Below a robot's hand, two plates face each other 143 mm apart, each with a 30.2 mm square pocket 1.5 mm deep and a 9 mm hole at its centre; this part holds them at that distance. The lower plate carries gripper fingers whose tips are 233 mm below the upper plate, where up to 49 N may push sideways. A 4 mm air hose must run from one plate to the other, 11 mm from the centreline, without snagging on cartons; 3,000 are needed a year.

A standard 30 x 30 mm slotted profile in 6063 does nearly all of this as bought. Its outside fits the square pockets, which stop it turning, and its side slots are 9 mm deep with an 8 mm mouth, so the air hose lies inside the section instead of along its face. I saw it to 146 mm, which is the 143 mm gap plus 1.5 mm into each pocket. The core hole is 6.8 mm, the right size for tapping M8, and I tap it 17 mm deep at both ends, so one screw holds each plate. The sideways push gives 49 N x 0.233 m = 11.4 N m at the upper end, or about 760 N on the screw over half the post's width, well within an M8. A milled post would need its own hose channel cut; here the only machining is two saw cuts and two threads. It is anodised.

The part in CadQuery (millimetres):

```python
"""Gripper post. A length of 30 x 30 slot 8 profile, tapped M8 at both ends."""

import math
import cadquery as cq

PITCH = {2: 0.4, 2.5: 0.45, 3: 0.5, 4: 0.7, 5: 0.8, 6: 1, 8: 1.25}
POST = 30
POST_LENGTH = 146
POST_SLOT = (8, 2.2, 16.5, 9)
POST_THREAD = (8, 15)


def thread_depth(m, engaged):
    return math.ceil(2 * (engaged + 1.6 * PITCH[m])) / 2


mouth, lip, wide, deep = POST_SLOT
post = cq.Workplane("XY").rect(POST, POST).extrude(POST_LENGTH).edges("|Z").fillet(2)

half = [(0.1, mouth / 2), (-lip, mouth / 2), (-lip, wide / 2), (-lip - 2.5, wide / 2), (-deep, mouth / 2)]
slot = (
    cq.Workplane("XY", origin=(POST / 2, 0, 0))
    .polyline(half + [(x, -y) for x, y in half[::-1]])
    .close()
    .extrude(POST_LENGTH)
)
for angle in (0, 90, 180, 270):
    post = post.cut(slot.rotate((0, 0, 0), (0, 0, 1), angle))

post = post.faces(">Z").workplane().hole(2 * 3.4)
for end in (">Z", "<Z"):
    post = post.faces(end).workplane().hole(POST_THREAD[0], thread_depth(*POST_THREAD))

result = post
```
